Technicians tell the hot coolant line from the cold one by a colour band on the plug's locking sleeve. The band sits in a groove 26 mm in diameter and 5 mm wide. Behind the groove is a knurl 28.5 mm across; ahead of it the sleeve is plain and 29 mm across.

Requirements:
- red all through, so that wear doesn't remove it
- fitted by hand over the knurl, with no glue, and not loose afterwards
- no more than 0.5 mm proud of the plain sleeve
- withstands water-glycol drips, wiping and -40 to +80 °C
- 5,000 a year, from a shop with a small rubber press

The band has to stretch over a 28.5 mm knurl and then grip a 26 mm groove, which calls for an elastomer. Silicone stays elastic over the whole temperature range and can be coloured all through.

The bore is 25 mm. It stretches 14% on the way over the knurl and stays 4% stretched in the groove, so it grips without glue. The width is the groove's 5 mm.

The hot line sets that bore. From 20 to 80 °C silicone grows about 1.5% and the steel sleeve 0.1%, so the band is still about 2.5% stretched at 80 °C. A 25.7 mm bore would grip at room temperature, but at 80 °C it would be about 0.06 mm wider than the groove's floor, and the band would be loose.

Most of the band is moulded 27.4 mm across and stretches to about 28.3 mm, so it sits just below the knurl once fitted. At the front it rises by a 45° bevel to a narrow 28.4 mm rim, which ends up about 0.15 mm proud of the sleeve.

That rim is at one end face and is the widest point. The two-part mould can therefore part there, and the ring draws out one way with no parting line round its visible surface.

The model, in FreeCAD:

```python
"""ID ring. The red band that marks the hot line. It is stretched into the sleeve's waist."""

from math import radians, tan
import FreeCAD as App
import Part
from FreeCAD import Vector

edge = 0.3
ring_d, rim_d = 27.4, 28.4  # as moulded; about 28.3 and 29.3 once stretched into the waist
waist_from, waist_to = 43, 48
waist_d, ring_stretch = 26, 1  # enough to grip at 80 °C too


def run(d0, d1, angle):
    """Length of a cone between two diameters, at this angle to the axis."""
    return abs(d1 - d0) / 2 / tan(radians(angle))


def half_section(*corners):
    """Draws the half section of a turned piece."""
    points = [Vector(d / 2, 0, z) for d, z in corners]
    return Part.Face(Part.makePolygon(points + points[:1]))


ring = half_section(
    (waist_d - ring_stretch, waist_from), (ring_d, waist_from),
    (ring_d, waist_to - edge - run(ring_d, rim_d, 45)), (rim_d, waist_to - edge),
    (rim_d, waist_to), (waist_d - ring_stretch, waist_to),
).revolve(Vector(0, 0, 0), Vector(0, 0, 1), 360)

result = ring
Part.show(result)
```
